Four heater leads run along the inside of a round steel tank wall, of 156 mm radius, before they leave by a port. If someone pulls them from outside with 50 N, the heaters must feel nothing. This part anchors the leads: two cable ties, 2.5 mm wide and 12 mm apart, hold the bundle to it, with the bundle's middle 12.5 mm off the wall and the pull along the wall. The ties must be threaded behind it by hand. It is fixed to the wall for good, in dry heat; the tank needs one, so 60 a year.

A staple bent from 3 mm rod does this with one piece and two small welds. In 304 it welds to the wall and stands the heat.

Its bar has to hold two ties 12 mm apart, so 14.5 mm over their edges. The feet stand 10° apart on the wall, about 27 mm, and with bends of 4.5 mm radius some 17 mm of the bar stays straight. The bends keep the ties from sliding off.

The legs are 8 mm long, which leaves about 7 mm behind the bar for a tie's tail. They point at the tank's axis, so each meets the curved wall squarely and gets an even weld.

If each leg takes half the pull as a cantilever, 25 N × 12.5 mm on a section modulus of 2.65 mm³ gives 118 MPa, below the yield of annealed 304.

The model, in build123d:

```python
"""Tie bridge. A staple on the inside of the wall, to which the heaters' leads are tied"""

from math import cos, radians, sin
from build123d import *

JACKET_D = 316
WALL = 2
JACKET_R = JACKET_D / 2
BRIDGE_ROD = 3
BRIDGE_ARC = 10
BRIDGE_H = 8
BRIDGE_BEND = 4.5

inside, half = JACKET_R - WALL, radians(BRIDGE_ARC / 2)
corners = [(side * (inside - height) * sin(half), inside - (inside - height) * cos(half))
           for side, height in ((-1, 0), (-1, BRIDGE_H), (1, BRIDGE_H), (1, 0))]
with BuildPart() as part:
    with BuildLine(Plane.XZ) as path:
        FilletPolyline(*corners, radius=BRIDGE_BEND)
    with BuildSketch(Plane(path.line ^ 0)):
        Circle(BRIDGE_ROD / 2)
    sweep()

result = part.part
```
